This plate is the body of an injection mould's moving half. Zero is the parting face's centre; sizes in mm.

- Insert: 100x130, square corners, centred at (-30, 0), seated 95 deep. Under 300 kN its seat may sag 0.02.
- Slider: 162 wide, 60 deep, from x=20 out through the +x edge. Below its floor: a 30 wide key, 12 deep, to x=88, with M8 screws at x=34 and 74; angle-pin clearance at x=92-110, y=±26, 20 deep.
- Guide pillars: 25 k6, heads 32x6 behind, at (±108, ±108), but one at (108, -106).
- Return pins: 19.95, at (±57.5, ±106), inside 40 mm springs needing 75 of depth from the back.
- Behind: spacers beyond x=±81, M14 screws at (±108, ±70), 20 mm sleeves entering 15 at (±108, ±38), 40 mm supports at (-20, ±40).
- Outline: 300 square at most. Hoisted by M16 eyebolts.
- 200 a year.

The insert's seat decides the thickness. A blind pocket in a 140 mm plate leaves a 45 mm floor that its walls stiffen; a loose backing plate would lose that. I estimate 0.015 mm of sag on the two supports, to be tested.

P20 at about 30 HRC is milled in its final state, so no later hardening moves the pockets. A 270 mm square leaves 54 mm beside the slider, enough for the pillars and the 42 mm spring seats.

A cutter cannot leave square corners, so 20 mm reliefs centred 7 mm inside the walls clear the insert's corners by 0.1 mm. The slider pocket has 12 mm reliefs.

Each pillar seat is 25 H6 over the top 60 mm and opens to 27 mm behind, so the pillar presses in over a short way. The spring seats leave 65 mm of 20 H7 bore for each return pin. Pillar seats and pockets are cut in one set-up, and both faces are ground.

The model, in CadQuery:

```python
"""Core plate, its back on z = 0 and its parting face at z = 140."""

import cadquery as cq

# Threads: diameter, pitch, drill
M8 = (8, 1.25, 6.8)
M14 = (14, 2, 12)
M16 = (16, 2, 14)
RUN_OUT = 3  # pitches drilled past a blind thread
BASE = 270
CORE_T = 140
SPACER_W, SPACER_H = 54, 90
CLAMP_T = 30
RETAINER_T = 20
EJECTOR_T = 25
EDGE, CORNER, MOUTH = 1, 1.5, 0.5  # chamfers of edges, corners and small holes
POCKET_X, POCKET_W, POCKET_L, POCKET_DEPTH = -30, 100, 130, 95
POCKET_RELIEF, POCKET_INSET = 20, 7
STEP_X = POCKET_X + POCKET_W / 2
SLIDER_L, SLIDER_DEPTH = 162, 60
SLIDER_RELIEF, SLIDER_INSET = 12, 4
KEY_W, KEY_DEPTH, KEY_PITCH = 30, 12, 40
KEY_TAP = 16
CROSS_X, CROSS_W, CROSS_L, CROSS_R = 99, 22, 52, 6
WELL_W, WELL_DEPTH = 18, 20
WELL_X = CROSS_X + (CROSS_W - WELL_W) / 2
KEY_X = (STEP_X + CROSS_X - CROSS_W / 2) / 2
SLIDER_FLOOR = CORE_T - SLIDER_DEPTH
PILLAR_D = 25
PILLAR_PITCH = 216
PILLAR_MOUTH = 28
PILLAR_OFFSET = 2  # of one pillar, so that the mould closes one way round only
PILLAR_HEAD_H = 6
PILLAR_CBORE = 33
SEAT_L, PILLAR_CLEAR = 60, 27  # the bore is relieved behind the seat
PIN_BORE = 20
PIN_PITCH_X = 115
PIN_PITCH_Y = 212
PIN_MOUTH = 22
HEAD_PLAY = 0.06  # under the pillars' heads, so that the plate shuts on the spacers
PILLAR_SUNK = PILLAR_HEAD_H + HEAD_PLAY
BUTTON_H = 5
SPRING_FITTED, SPRING_SEAT = 115, 42
SLEEVE_D = 20
SLEEVE_L = 120
SLEEVE_PITCH = 76
SLEEVE_END_PLAY = 0.4
SLEEVE_SUNK = (SLEEVE_L + SLEEVE_END_PLAY - SPACER_H) / 2
MAIN_PITCH = 140
MAIN_TAP = 28
CORE_EYE = M16
EYE_Z = 60
CORE_EYE_TAP = 30
EJECTOR_Z = CLAMP_T + BUTTON_H
RETAINER_Z = EJECTOR_Z + EJECTOR_T
SPRING_Z = RETAINER_Z + RETAINER_T
CORE_Z = CLAMP_T + SPACER_H
STROKE = CORE_Z - SPRING_Z
SPRING_SEAT_DEPTH = SPRING_FITTED - STROKE


def four(pitch_x, pitch_y, x=0):
    """Corners of a rectangle, anticlockwise from the front right."""
    return [(x + i * pitch_x / 2, j * pitch_y / 2) for i, j in ((1, -1), (1, 1), (-1, 1), (-1, -1))]


PILLARS = [(PILLAR_PITCH / 2, PILLAR_OFFSET - PILLAR_PITCH / 2), *four(PILLAR_PITCH, PILLAR_PITCH)[1:]]
PINS = four(PIN_PITCH_X, PIN_PITCH_Y)
SPACER_X = (BASE - SPACER_W) / 2
MAIN_SCREWS = four(2 * SPACER_X, MAIN_PITCH)
SLEEVES = four(2 * SPACER_X, SLEEVE_PITCH)
POCKET_RELIEFS = four(POCKET_W - 2 * POCKET_INSET, POCKET_L - 2 * POCKET_INSET, POCKET_X)
SLIDER_RELIEFS = [(STEP_X + SLIDER_INSET, side * (SLIDER_L / 2 - SLIDER_INSET)) for side in (-1, 1)]
KEY_HOLES = [(KEY_X - KEY_PITCH / 2, 0), (KEY_X + KEY_PITCH / 2, 0)]


def from_above(body, points, z):
    return body.copyWorkplane(cq.Workplane("XY", origin=(0, 0, z))).pushPoints(points)


def from_below(body, points, z=0):
    # Seen from below, the workplane's y runs backwards
    below = cq.Workplane(cq.Plane((0, 0, z), (1, 0, 0), (0, 0, -1)))
    return body.copyWorkplane(below).pushPoints([(x, -y) for x, y in points])


def from_end(body, side, z):
    end = cq.Workplane(cq.Plane((0, side * BASE / 2, z), (1, 0, 0), (0, side, 0)))
    return body.copyWorkplane(end).pushPoints([(0, 0)])


def chamfered_hole(places, d, depth=None, mouth=None):
    return places.cskHole(d, mouth or d + 2 * MOUTH, 90, depth)


def blind_thread(places, thread, depth):
    d, pitch, drill = thread
    body = chamfered_hole(places, d, depth)
    return body.newObject(places.objects).hole(drill, depth + RUN_OUT * pitch)


def slab(width, thickness):
    """A plate of the base's length on z = 0, chamfered all round."""
    return (
        cq.Workplane("XY")
        .box(width, BASE, thickness, centered=(True, True, False))
        .edges("|Z")
        .chamfer(CORNER)
        .faces("|Z")
        .edges()
        .chamfer(EDGE)
    )


def rounded_slot(x, width, depth):
    """The space of a slot across the slider's floor."""
    return (
        cq.Workplane("XY", origin=(x, 0, SLIDER_FLOOR - depth))
        .rect(width, CROSS_L)
        .extrude(depth)
        .edges("|Z")
        .fillet(CROSS_R)
    )


plate = slab(BASE, CORE_T)

# Insert pocket
plate = from_above(plate, [(POCKET_X, 0)], CORE_T).rect(POCKET_W, POCKET_L).cutBlind(-POCKET_DEPTH)
plate = from_above(plate, POCKET_RELIEFS, CORE_T).circle(POCKET_RELIEF / 2).cutBlind(-POCKET_DEPTH)

# Slider pocket, open to the right
plate = (
    from_above(plate, [((STEP_X + BASE / 2) / 2, 0)], CORE_T)
    .rect(BASE / 2 - STEP_X, SLIDER_L)
    .cutBlind(-SLIDER_DEPTH)
)
plate = from_above(plate, SLIDER_RELIEFS, CORE_T).circle(SLIDER_RELIEF / 2).cutBlind(-SLIDER_DEPTH)

# Slot and threads for the slider's guide key, ending in the cross slot
plate = (
    from_above(plate, [((STEP_X + CROSS_X) / 2, 0)], SLIDER_FLOOR)
    .rect(CROSS_X - STEP_X, KEY_W)
    .cutBlind(-KEY_DEPTH)
    .cut(rounded_slot(CROSS_X, CROSS_W, KEY_DEPTH))
)
plate = blind_thread(from_above(plate, KEY_HOLES, SLIDER_FLOOR - KEY_DEPTH), M8, KEY_TAP)

# Deeper well in the cross slot
plate = plate.cut(rounded_slot(WELL_X, WELL_W, WELL_DEPTH))

# Pillar seats and return pin guides
plate = chamfered_hole(from_above(plate, PILLARS, CORE_T), PILLAR_D, mouth=PILLAR_MOUTH)
plate = chamfered_hole(from_above(plate, PINS, CORE_T), PIN_BORE, mouth=PIN_MOUTH)

# Pillar heads, spring seats, lead-ins, sleeves, main screws and eyebolts
plate = from_below(plate, PILLARS).cboreHole(PILLAR_CLEAR, PILLAR_CBORE, PILLAR_SUNK, CORE_T - SEAT_L)
plate = chamfered_hole(from_below(plate, PINS), SPRING_SEAT, SPRING_SEAT_DEPTH)
plate = chamfered_hole(from_below(plate, PILLARS, CORE_T - SEAT_L), PILLAR_D)
plate = chamfered_hole(from_below(plate, PINS, SPRING_SEAT_DEPTH), PIN_BORE, mouth=PIN_MOUTH)
plate = chamfered_hole(from_below(plate, SLEEVES), SLEEVE_D, SLEEVE_SUNK)
plate = blind_thread(from_below(plate, MAIN_SCREWS), M14, MAIN_TAP)
for side in (-1, 1):
    plate = blind_thread(from_end(plate, side, EYE_Z), CORE_EYE, CORE_EYE_TAP)

result = plate
```
